The far end of a 1.3 m drive screw needs support across its axis and freedom along it, and the axis needs a closed end. Measure X from the base's end face outward, Y from the centre line, Z from the wall.

Requirements:
- Bearing 26 mm outside, 8 mm wide, on the screw at Y -17, Z 30, from X -11 to -3. The screw ends at X 0 and may grow 0.5 mm.
- Base end: M4 screws at (±45, 5) and (±45.5, 31); two 3 mm dowels at (±38, 5.5), 2.5 mm proud. Allow 0.2 mm of shift each way for alignment.
- Inside the base: 88 mm between walls, floor at Z 7.5 (Z 11 beyond Y ±35), a rail 20 × 15.5 mm centred at Y 22, and against it a shoulder 2 mm high from Y 9 to 12.
- Outside, the base is 100 mm wide and 36 mm high. A slot in each side at Z 15.5 takes M3 square nuts, which go in from the end.
- Cover seats at Z 52.5, M4 at Y ±27.5, X -5. The cover is 80 mm wide, its sides start at Z 49.5, and its arch of 140 mm radius peaks at Z 60, with a band 45 mm wide standing 1 mm proud. The end follows the outlines of base and cover.
- An M4 stop post at (21, 41) takes 340 N from the carriage.
- The end is exposed to people passing: no sharp rim.
- 500 a year.

The job is a sliding bearing seat in a closed, blunt end. At this volume I mill it from 6061-T6 plate.

A boss reaches 12 mm into the base and bridges the rail. Its bore is 26.02 mm, so the outer ring can slide as the screw warms. The bore is 15 mm deep, which leaves 3 mm behind the screw's end and still 6 mm or more of metal beyond that.

The outer face is barrelled, 10 mm thick at Z 30 and about 5 mm at its back and front edges, with a 1 mm rounded rim. Because the face falls away, the two screws near the wall seat closer to the base: 2.5 mm stays under their heads and 4.5 mm under the other two.

The dowel holes are blind, 3.4 mm wide for the 0.2 mm of shift, so the outside shows only four screws. The back edge is held 0.3 mm off the wall.

The part in build123d (millimetres):

```python
"""End cap."""

import math
from build123d import *

SCREW_Y, SCREW_Z = -17, 30
RAIL_Y = 22                         # centre of the guide rail
PITCH = {3: 0.5, 4: 0.7, 5: 0.8, 6: 1.0}
CLEAR = {3: 3.4, 4: 4.5, 5: 5.5}
SINK = {4: 7.5, 5: 9.5}                                                 # counterbores for ISO 4762 heads
DRILL_POINT, JIG_POINT = 140, 118   # degrees; every drilled hole here ends in the first
RUN_OUT = 2.5                       # pitches of core hole under a blind thread
MOUTH = 0.3                         # chamfer at tapped and dowel holes
LEAD_IN = 0.5                       # chamfer at the bearing's bore
DOWEL_SEAT = 3
BASE_W = 100
WALL_H = 36
EDGE_R = 5
FLOOR_T, WALL_IN = 7.5, 44
LEDGE_IN, LEDGE_TOP = 35, 11        # the higher floor along each wall of the base
SLOT_Z = 15.5
OPEN_PORT = (45.5, WALL_H - EDGE_R)
PORTS = [(side * y, z) for side in (1, -1) for y, z in ((BASE_W / 2 - EDGE_R, EDGE_R), OPEN_PORT)]
BASE_DOWELS = [(side * 38, LEDGE_TOP / 2) for side in (1, -1)]              # in the base's end, to guide the cap on
RAIL_W = 20
RAIL_H = 15.5
COVER_W = 80
COVER_TOP = 60
COVER_LIP_Z = 49.5
ARCH_R, BAND_W, BAND_H, COVER_EDGE_R = 140, 45, 1, 3.5
COVER_SEAT_Z, COVER_LAND = 52.5, (23, 32)       # lands under the screws
COVER_SCREW_Y = 27.5
COVER_SCREW_END = 5
COVER_THREAD = 7.5
BOSS_GAP = 0.5                      # between a boss and the profiles that it stands in
BOSS_R = 6.5                        # its inside corners
GUIDE_HOLE_D = 3.4                  # round the base's dowels: the cap has room to be set in line with the screw
PLATE_LIFT = 0.3                    # the cap stays clear of the wall, however it is set
CAP_BOSS_L = 12
CAP_T, CAP_RIM_T, CAP_EDGE_R = 10, 5, 1
CAP_R = ((COVER_TOP / 2) ** 2 + (CAP_T - CAP_RIM_T) ** 2) / (2 * (CAP_T - CAP_RIM_T))
CAP_SINK_X = {EDGE_R: 2.5, WALL_H - EDGE_R: 4.5}            # floor of the counterbore, by the screw's height
NOTCH_W, NOTCH_T, NOTCH_R, NOTCH_EDGE_R = 8, 6, 2.5, 1.2           # lets the square nuts in
BAND_RAMP = 1.2                     # the step of the cover's band is a ramp on the cap
FLOAT_BEARING = (10, 26, 8)         # 6000
FLOAT_BORE_T = 15
FLOAT_BORE = FLOAT_BEARING[1] + 0.02            # the outer ring slides as the screw warms
BUMPER_THREAD = 7.5
BUMPER_AT = (21, 41)                # Y and Z of the stop post's thread
PX = (1, 0, 0)
NX = (-1, 0, 0)
PY = (0, 1, 0)
PZ = (0, 0, 1)


def facing(normal, *points):
    """A place at each point, its Z along the normal."""
    return [Plane(p, x_dir=PY if normal[0] else PX, z_dir=normal).location for p in points]


def across(x, points, y0=0, z0=0):
    """Points (y, z) of a cross-section, at x."""
    return [(x, y0 + y, z0 + z) for y, z in points]


def outline(points):
    """A face through corners (x, y) or (x, y, radius)."""
    with BuildSketch() as sketch:
        with BuildLine():
            Polyline(*[p[:2] for p in points], close=True)
        make_face()
        for x, y, radius in (p for p in points if len(p) > 2):
            fillet(sketch.vertices().sort_by_distance((x, y, 0))[0], radius)
    return sketch.sketch


def both_sides(half):
    """The corners of a symmetric outline from those of its right half."""
    return [*half, *[(-p[0], *p[1:]) for p in reversed(half)]]


def turned(points, axis=Axis.Z):
    """A solid of revolution through corners (radius, place along the axis)."""
    with BuildPart() as part:
        with BuildSketch(Plane.XZ if axis == Axis.Z else Plane.YX):
            add(outline(points))
        revolve(axis=axis)
    return part.part


def point_of(d, angle=DRILL_POINT):
    return d / 2 / math.tan(math.radians(angle / 2))


def core_of(m):
    return round(m - PITCH[m], 1)


def tapped(m, depth, drilled=None):
    """A blind thread with its core hole, which goes to the drilled depth if one is given."""
    core, end = core_of(m) / 2, drilled or depth + RUN_OUT * PITCH[m]
    tip = end + point_of(2 * core, JIG_POINT if drilled else DRILL_POINT)
    return turned([(0, 0), (m / 2 + MOUTH, 0), (m / 2, -MOUTH), (m / 2, -depth), (core, -depth), (core, -end), (0, -tip)])


def blind(d, depth):
    """A drilled hole with a lead-in, ending in the drill's point."""
    return turned([(0, 0), (d / 2 + MOUTH, 0), (d / 2, -MOUTH), (d / 2, -depth), (0, -depth - point_of(d))])


def bored(d, depth, chamfer_size=LEAD_IN):
    """A flat-bottomed or through bore with a lead-in."""
    return turned([(0, 0), (d / 2 + chamfer_size, 0), (d / 2, -chamfer_size), (d / 2, -depth), (0, -depth)])


def cut(tool, normal, *points):
    with Locations(*facing(normal, *points)):
        add(tool, mode=Mode.SUBTRACT)


def plain(d, depth):
    return Solid.make_cylinder(d / 2, depth, Plane.XY.offset(-depth))


def arch(y, below=0):
    """Height of the cover's arch at y, so far below its outer radius."""
    return COVER_TOP - ARCH_R + math.sqrt((ARCH_R - below) ** 2 - y * y)


def corner(sketch, y, z):
    """The corner of a symmetric sketch at (y, z), and its twin."""
    return [sketch.vertices().sort_by_distance((side * y, z, 0))[0] for side in (1, -1)]


def end_section():
    """Outline of the cap's plate: base and cover in one."""
    side, top, root = BASE_W / 2, COVER_W / 2, BASE_W / 2 - NOTCH_T
    crest, foot = BAND_W / 2 - BAND_RAMP, BAND_W / 2 + BAND_RAMP
    low, high = SLOT_Z - NOTCH_W / 2, SLOT_Z + NOTCH_W / 2
    with BuildSketch() as sketch:
        with BuildLine():
            Line((-side, PLATE_LIFT), (side, PLATE_LIFT))
            ThreePointArc((-crest, arch(crest)), (0, COVER_TOP), (crest, arch(crest)))
            for s in (1, -1):
                Polyline(*[(s * y, z) for y, z in ((side, PLATE_LIFT), (side, low), (root, low), (root, high), (side, high), (side, WALL_H), (top, WALL_H), (top, arch(top, BAND_H)))])
                RadiusArc((s * foot, arch(foot, BAND_H)), (s * top, arch(top, BAND_H)), s * (ARCH_R - BAND_H))
                Line((s * foot, arch(foot, BAND_H)), (s * crest, arch(crest)))
        make_face()
        fillet(corner(sketch, side, PLATE_LIFT) + corner(sketch, side, WALL_H), EDGE_R)
        fillet(corner(sketch, top, arch(top, BAND_H)), COVER_EDGE_R)
        fillet(corner(sketch, side, low) + corner(sketch, side, high), NOTCH_EDGE_R)
        fillet(corner(sketch, root, low) + corner(sketch, root, high) + corner(sketch, foot, arch(foot, BAND_H)) + corner(sketch, crest, arch(crest)), NOTCH_R)
    return sketch.sketch


def boss_section():
    """The boss, which stands between base and cover and bridges the rail."""
    wide, low, ledge, lip = WALL_IN - 2 * BOSS_GAP, FLOOR_T + BOSS_GAP, LEDGE_TOP + BOSS_GAP, COVER_LIP_Z - BOSS_GAP
    ramp, foot = ledge - low, 3 * BOSS_GAP - LEDGE_IN
    step, over_rail = RAIL_Y - RAIL_W / 2 - 2, FLOOR_T + RAIL_H + 2
    crown = [(wide, WALL_H), (COVER_W / 2, WALL_H), (COVER_W / 2, lip), (COVER_LAND[1] + 3, lip, BOSS_R), (COVER_LAND[1] - 0.5, COVER_SEAT_Z)]
    return outline([(-wide, ledge, 1), (foot, ledge, BOSS_R), (foot + ramp, low, 1), (step - ramp, low, 1), (step, ledge, 1),
                    (step, over_rail, BOSS_R), (wide, over_rail, 1), *both_sides(crown)])


def along_x(section, x0, x1, mode=Mode.ADD):
    extrude(Plane.YZ.offset(x0) * section, x1 - x0, dir=PX, mode=mode)


with BuildPart() as cap:
    along_x(end_section(), 0, CAP_T + 1)
    with Locations((CAP_T - CAP_R, 0, COVER_TOP / 2)):
        Cylinder(CAP_R, 2 * BASE_W, rotation=(90, 0, 180), mode=Mode.INTERSECT)
    fillet(cap.faces().filter_by(GeomType.CYLINDER).sort_by(SortBy.AREA)[-1].edges(), CAP_EDGE_R)
    along_x(boss_section(), -CAP_BOSS_L, 0)
    cut(bored(FLOAT_BORE, FLOAT_BORE_T), NX, (-CAP_BOSS_L, SCREW_Y, SCREW_Z))
    cut(blind(GUIDE_HOLE_D, DOWEL_SEAT), NX, *across(0, BASE_DOWELS))
    cut(plain(CLEAR[4], CAP_T), PX, *across(CAP_T, PORTS))
    for y, z in PORTS:
        cut(plain(SINK[4], CAP_T - CAP_SINK_X[z]), PX, (CAP_T, y, z))
    cut(tapped(4, BUMPER_THREAD), NX, (-CAP_BOSS_L, *BUMPER_AT))
    cut(tapped(4, COVER_THREAD), PZ, *[(-COVER_SCREW_END, side * COVER_SCREW_Y, COVER_SEAT_Z) for side in (1, -1)])

result = cap.part
```
